- Holds a flat 14-core cable against a steel plate, at either end of a loop that rolls each time a carriage travels.
- Cable: 18 mm wide, 1 mm thick, soft plastic insulation. It must neither slip nor be cut.
- Plate: flat, with two M3 threads 25 mm apart across the cable, whose middle lies midway between them.
- The plate's nearest side edge is 7 mm from the line of the screws. Along that line, the plate ends 5 mm beyond each screw.
- The two clamps pass face to face, so each may stand up to 15 mm off its plate, screw heads included.
- Grip: about 20 N on the cable.
- Dry, inside a housing. Two per product, 600 a year.

A grip that depends on how hard someone turns a screw would crush the cores sooner or later. This clamp therefore closes on solid lands at both ends, and a groove between them sets the squeeze: 0.8 mm deep for a 1 mm cable, or one fifth. The groove is 18.5 mm wide, which leaves 0.25 mm on each side of the cable.

It is milled from acetal, which is smooth and kind to insulation. Outline, groove and the two 3.4 mm holes are cut from one side, then the back is faced. No mould is needed for so plain a block.

The rolling loop works the cable against the groove's two mouths, where sharp edges would in time cut the insulation. Both edges of the groove's floor, where the cable leaves, are therefore rounded to 0.5 mm. A corner-rounding cutter does this from the groove's side; it may nick the lands where it runs out, which does no harm.

The block is 12 × 35 × 5 mm. The squeeze sets its load: soft insulation of about 10 MPa, squeezed by a fifth over the 18 × 11 mm that lie flat between the rounded edges, would press a rigid clamp with 0.2 × 10 × 198 = 396 N. With 4.2 mm left over the groove, this one bows by about 0.12 mm per 100 N, if the screws are taken as plain supports. The two then settle near 140 N and 0.17 mm, so the middle cores lose most of their squeeze and the outer ones do the holding. With a friction of 0.2 on both faces, that still resists a pull of about 55 N, more than the 20 N asked for. The 12 mm width stays inside the plate's side edge, and the 35 mm length ends flush with the plate.

The model, in CadQuery:

```python
"""Ribbon clamp."""

import cadquery as cq

CLEAR = {2.5: 2.9, 3: 3.4, 4: 4.5, 5: 5.5}
RIBBON_W = 18
RIBBON_GRIP = 0.8
RIBBON_MOUTH_R = 0.5
RIBBON_CLAMP = (12, 35, 5)
RIBBON_SCREW_GAP = 25


w, h, t = RIBBON_CLAMP
clamp = (
    cq.Workplane("XY")
    .box(w, h, t, centered=(True, True, False))
    .edges("|Z")
    .fillet(2)
    .faces(">Z")
    .workplane(origin=(0, 0, t))
    .rarray(1, RIBBON_SCREW_GAP, 1, 2)
    .hole(CLEAR[3])
)

# the groove, its floor rounded at both mouths, where the cable leaves
floor = (
    cq.Workplane("XY")
    .box(w, RIBBON_W + 0.5, t)
    .edges("|Y")
    .fillet(RIBBON_MOUTH_R)
    .translate((0, 0, RIBBON_GRIP + t / 2))
)
groove = cq.Workplane("XY").box(w + 2, RIBBON_W + 0.5, t).cut(floor)

result = clamp.cut(groove)
```
